The robot's camera tilts between two supports on a turntable; this piece is both supports. Datum: the pan axis on the turntable's top; x forward, y left.

- Turntable: 36 mm across, pilot 15 mm, four M3 on a 26 circle at 45°.
- Tilt axis: along y at x −14, z 34. The camera sweeps 29 mm below it.
- Right: a standard servo, ears' inner face at y −31, case reaching outward and forward of the axis. Case 40.4 × 20, centred 10.1 ahead of the axis; ear holes 49.5 × 10.
- Left: a flanged bearing, 9 mm across and 4 wide including its 1 mm flange, with the flange against the outer face at y 29.
- The screw joining camera holder and servo horn, 12.5 mm above the axis, is driven from the left before the camera goes in, with the holder 11° nose-up.

Servo torque peaks at 0.4 N m. Nothing may reach 85 mm from the pan axis. Outdoors; 60 a year.

Both supports must stay in line, so they are the cheeks of one U, laser cut and bent from 5052 and powder coated. The bearing sets the thickness: less its flange it is 3 mm wide, so 3 mm sheet seats it fully. The seat is reamed to 9.02 mm, room for retaining compound.

The base is 66 mm long and leaves 31 mm under the tilt axis, 2 mm more than the camera needs. A 15.4 mm hole fits over the turntable's pilot and passes the leads.

The right cheek stands 49 mm high and has a 41 × 20.5 window, so most of the servo's case sits outside and the camera has the room between the cheeks.

The left cheek needs a 4.5 mm hole for the screwdriver. Its round top has a 15 mm radius, centred 3 mm above the tilt axis. That leaves about 3 mm of metal beyond the hole; centred on the axis it would leave 0.25 mm.

The model, in CadQuery:

```python
"""Camera bracket."""

from math import acos, atan2, cos, degrees, hypot, radians, sin
import cadquery as cq

HULL_T, HULL_R = 3, 4  # sheet and its inside bend radius
M3_CLEAR = 3.4
CORNER_R = 2
SERVO_L = 40.4
SERVO_AXIS = 10.1
EAR_PITCH = (49.5, 10)
SERVO_MID = SERVO_AXIS - SERVO_L / 2
SERVO_WINDOW = (41, 20.5)
HORN_SCREW_R = 12.5
TABLE_Z = 138
TABLE_PCD = 26
PILOT_HOLE = 15.4
TILT_X = -14
TILT_Z = 172
TILT = 11
BRACKET_BACK, BRACKET_FRONT, BRACKET_RIGHT, BRACKET_LEFT = -35, 31, -31, 29
BRACKET_STUB, CHEEK_H, CHEEK_R, CHEEK_TOP_R, CHEEK_RISE = 10, 49, 5, 15, 3
DRIVER_HOLE = 4.5  # way to the screw that joins camera holder and servo horn
PIVOT_BEARING_D = 9
PIVOT_SEAT_D = PIVOT_BEARING_D + 0.02  # room for retaining compound


def polar(radius, angle):
    return radius * cos(radians(angle)), radius * sin(radians(angle))


def tangent_point(corner, centre, radius, side):
    """Where a line from the corner touches the circle; side 1 is counter-clockwise of the corner, -1 clockwise."""
    du, dv = corner[0] - centre[0], corner[1] - centre[1]
    u, v = polar(radius, degrees(atan2(dv, du) + side * acos(radius / hypot(du, dv))))
    return centre[0] + u, centre[1] + v


axis = (TILT_X, TILT_Z - TABLE_Z)
length = BRACKET_FRONT - BRACKET_BACK

base = (
    cq.Workplane("YZ", origin=(BRACKET_BACK, 0, 0))
    .polyline([
        (BRACKET_RIGHT, BRACKET_STUB),
        (BRACKET_RIGHT, 0),
        (BRACKET_LEFT, 0),
        (BRACKET_LEFT, BRACKET_STUB),
        (BRACKET_LEFT - HULL_T, BRACKET_STUB),
        (BRACKET_LEFT - HULL_T, HULL_T),
        (BRACKET_RIGHT + HULL_T, HULL_T),
        (BRACKET_RIGHT + HULL_T, BRACKET_STUB),
    ])
    .close()
    .extrude(length)
    .edges("|X").edges(">>Z[1]").fillet(HULL_R)
    .edges("|X").edges("<Z").fillet(HULL_R + HULL_T)
    .faces("<Z").workplane(origin=(0, 0, 0))
    .hole(PILOT_HOLE)
    .polarArray(TABLE_PCD / 2, 45, 360, 4)
    .hole(M3_CLEAR)
)

# window and ear holes of a standard servo
servo_cutout = (
    cq.Workplane("XZ", origin=(axis[0] - SERVO_MID, BRACKET_RIGHT, axis[1]))
    .rect(*SERVO_WINDOW)
    .rarray(*EAR_PITCH, 2, 2)
    .circle(M3_CLEAR / 2)
    .extrude(-HULL_T)
)

servo_cheek = (
    cq.Workplane("XZ", origin=(BRACKET_BACK, BRACKET_RIGHT, BRACKET_STUB))
    .rect(length, CHEEK_H - BRACKET_STUB, centered=False)
    .extrude(-HULL_T)
    .edges("|Y and >Z and >X").fillet(CHEEK_R)
    .edges("|Y and >Z and <X").fillet(CORNER_R)
    .cut(servo_cutout)
)

back, front = (BRACKET_BACK, BRACKET_STUB), (BRACKET_FRONT, BRACKET_STUB)
top = (axis[0], axis[1] + CHEEK_RISE)
driver = polar(HORN_SCREW_R, 90 + TILT)
pivot_cheek = (
    cq.Workplane("XZ", origin=(0, BRACKET_LEFT, 0))
    .moveTo(*back)
    .lineTo(*front)
    .lineTo(*tangent_point(front, top, CHEEK_TOP_R, 1))
    .threePointArc((top[0], top[1] + CHEEK_TOP_R), tangent_point(back, top, CHEEK_TOP_R, -1))
    .close()
    .moveTo(*axis).circle(PIVOT_SEAT_D / 2)
    .moveTo(axis[0] + driver[0], axis[1] + driver[1]).circle(DRIVER_HOLE / 2)
    .extrude(HULL_T)
)

result = base.union(servo_cheek).union(pivot_cheek)
```
